Design the output member of a 5:1 planetary gearbox: it holds three planets and drives the customer's machine. z = 0 is the machine face, positive inward.

- Customer's end: 20 mm shaft to z = -40, 6 × 6 × 28 key centred at z = -22, M6 end thread.
- Lip seal for a 25 mm shaft, z = -3 to 2.
- Ball bearing 25 × 52 × 15 from z = 4.5, locating the shaft both ways; 0.5 mm shim in front.
- Planets: 26.1 mm across, 14 mm wide, on a 20.25 mm radius, 120° apart, the first in line with the key. Each has an 8.01 mm pin, two 0.5 mm washers and 0.2 mm end play, starting at z = 31.
- Sun: 18 mm across, from z = 30.5.
- A rear plate with the second bearing, centred at z = 59, closes the planets in. Its three M5 screws sit on a 22.5 mm radius, midway between planets.

The case leaves 61 mm from z = 24. Loads: 56 N m, 3250 N radial at z = -22, 1625 N inward. 5,000 a year.

A 20 mm shaft growing into a wide disc would waste most of a thick bar, so the blank is an upset forging in 42CrMo4, turned and milled.

Bending peaks at the front bearing: 3250 N × 34 mm is 110 N m. With 25 mm outside and an 18 mm grease bore the section is 1122 mm³, so the stress is 98 MPa. A shoulder behind the bearing and a circlip groove in front hold it both ways. The seal's track is induction hardened.

The disc is 58 mm across, 1.5 mm clear of the case all round. Three windows, 28.5 mm wide and open outward, give the planets 1.2 mm a side. They are 15.2 mm long: planet, two washers and end play. The posts between them reach z = 46.2 and take the M5 threads, 11 mm deep.

Pin seats are 5.5 mm deep, with a 4 mm hole behind that lets air out as the pins are pressed in.

The part in CadQuery (millimetres):

```python
"""Carrier."""

from math import cos, radians, sin, tan
import cadquery as cq

BEARING_GRIP = 0.01  # k5 on shafts
KEY_GRIP = 0.02  # P9 keyways
LEAD = 0.5  # lead-in chamfer
PITCH = {2: 0.4, 2.5: 0.45, 3: 0.5, 4: 0.7, 5: 0.8, 6: 1.0}
TAP_DRILL = {2: 1.6, 2.5: 2.05, 3: 2.5, 4: 3.3, 5: 4.2, 6: 5.0}
DRILL_POINT = 140
OUTPUT_BEARING = (25, 52, 15)
OUTPUT_CLIP = (25, 23.9, 1.2, 1.3)  # DIN 471
SHIM_T = 0.5  # nominal; each ring of the output bearing gets the shim, 0.5 to 0.8, that leaves it under 0.03 of end play
X_OUTPUT_BEARING = 4.5
X_OUTPUT_BEARING_END = X_OUTPUT_BEARING + OUTPUT_BEARING[2]
X_OUTPUT_CLIP = X_OUTPUT_BEARING - SHIM_T - OUTPUT_CLIP[2]
MODULE = 0.9
SUN_TEETH = 18
PLANET_TEETH = 27
ORBIT = MODULE * (SUN_TEETH + PLANET_TEETH) / 2
PLANET_ANGLES = (0, 120, 240)
PLANET_W = 14
NEEDLES = (8, 11, 13)
PIN_SEAT = 5.5
PIN_VENT_D = 4
WASHER = (8.2, 14, 0.5)
END_PLAY = 0.2
OUT_D, OUT_L, OUT_SHOULDER = 20, 40, -4  # 20 x 40 shaft end with a DIN 6885 key
OUT_KEY, OUT_KEY_DEPTH, OUT_KEY_Z = (6, 28), 3.5, -22
OUT_KEYWAY = (OUT_KEY[0] - KEY_GRIP, OUT_KEY[1])
OUT_TAP = 14  # M6 end thread
CARRIER_D = 58
X_DISC, X_WINDOW = 24.5, 31
X_PLANET = X_WINDOW + WASHER[2] + END_PLAY / 2
X_PLATE = X_WINDOW + PLANET_W + 2 * WASHER[2] + END_PLAY
WINDOW_W = 28.5
POST_R, POST_START, POST_TAP = 22.5, 60, 11
SUN_ROOM_D = 22
GREASE_ROOM_D, X_GREASE_ROOM = 18, 7
X_SUN = X_PLANET - 1.1
OUT_SEAT_D = OUTPUT_BEARING[0] + BEARING_GRIP
CARRIER_OUT = [
    (0, -OUT_L),
    (OUT_D / 2 - 1, -OUT_L),
    (OUT_D / 2, -OUT_L + 1),
    (OUT_D / 2, OUT_SHOULDER),
    (OUT_SEAT_D / 2 - 1, OUT_SHOULDER),
    (OUT_SEAT_D / 2, OUT_SHOULDER + 1),
    (OUT_SEAT_D / 2, X_OUTPUT_BEARING_END),
    (31.5 / 2 - 0.3, X_OUTPUT_BEARING_END),
    (31.5 / 2, X_OUTPUT_BEARING_END + 0.3),
    (31.5 / 2, X_DISC),
    (CARRIER_D / 2 - LEAD, X_DISC),
    (CARRIER_D / 2, X_DISC + LEAD),
    (CARRIER_D / 2, X_PLATE - LEAD),
    (CARRIER_D / 2 - LEAD, X_PLATE),
    (0, X_PLATE),
]
X_SUN_ROOM = X_SUN - 1.5
CARRIER_BORE = [
    (0, X_GREASE_ROOM),
    (GREASE_ROOM_D / 2, X_GREASE_ROOM),
    (GREASE_ROOM_D / 2, X_SUN_ROOM),
    (SUN_ROOM_D / 2, X_SUN_ROOM),
    (SUN_ROOM_D / 2, X_PLATE - LEAD),
    (SUN_ROOM_D / 2 + LEAD, X_PLATE),
    (0, X_PLATE),
]


def polar(r, angle):
    return r * cos(radians(angle)), r * sin(radians(angle))


def circle_of(r, count, start=0):
    return [polar(r, start + 360 * k / count) for k in range(count)]


def turned(points):
    """A solid turned about Z from a half section through (radius, z)."""
    return cq.Workplane("XZ").polyline(points).close().revolve(360, (0, 0, 0), (0, 1, 0))


def drill_depth(size, depth):
    """Full-diameter depth of the core hole under a thread."""
    return round(depth + 2 * PITCH[size], 1)


def point_length(d):
    return d / 2 / tan(radians(DRILL_POINT / 2))


def tapped(size, depth):
    """A blind tapped hole from z = 0 down."""
    core, core_depth = TAP_DRILL[size], drill_depth(size, depth)
    return turned([
        (0, 0),
        (size / 2, 0),
        (size / 2, -depth),
        (core / 2, -depth),
        (core / 2, -core_depth),
        (0, -core_depth - point_length(core)),
    ])


def u_slots(z, width, height, reach=14):
    """Slots with a round end at each planet, open to the outside."""
    return (
        cq.Workplane("XY", origin=(0, 0, z))
        .polarArray(ORBIT + reach / 2, PLANET_ANGLES[0], 360, len(PLANET_ANGLES))
        .slot2D(reach + width, width)
        .extrude(height)
    )


def keyway(key, depth, d, z):
    """The pocket for a DIN 6885 A key, on the +X side of a shaft."""
    return (
        cq.Workplane("YZ", origin=(d / 2 - depth, 0, z))
        .slot2D(key[1], key[0], 90)
        .extrude(depth + 1)
    )


PIN_HOLES = [polar(ORBIT, a) for a in PLANET_ANGLES]
POST_SCREWS = circle_of(POST_R, 3, POST_START)

clip_groove = (
    cq.Workplane("XY", origin=(0, 0, X_OUTPUT_CLIP))
    .circle((OUT_SEAT_D + 1) / 2)
    .circle(OUTPUT_CLIP[1] / 2)
    .extrude(OUTPUT_CLIP[3])
)

carrier = (
    turned(CARRIER_OUT)
    .cut(turned(CARRIER_BORE))
    .cut(clip_groove)
    .cut(u_slots(X_WINDOW, WINDOW_W, X_PLATE - X_WINDOW))
)
carrier = (
    carrier.copyWorkplane(cq.Workplane("XY", origin=(0, 0, X_WINDOW)))
    .pushPoints(PIN_HOLES)
    .cboreHole(PIN_VENT_D, NEEDLES[0], PIN_SEAT, X_WINDOW - X_DISC)
)
for x, y in POST_SCREWS:
    carrier = carrier.cut(tapped(5, POST_TAP).translate((x, y, X_PLATE)))
carrier = carrier.cut(
    tapped(6, OUT_TAP).rotate((0, 0, 0), (1, 0, 0), 180).translate((0, 0, -OUT_L))
)
carrier = carrier.cut(keyway(OUT_KEYWAY, OUT_KEY_DEPTH, OUT_D, OUT_KEY_Z))

result = carrier
```
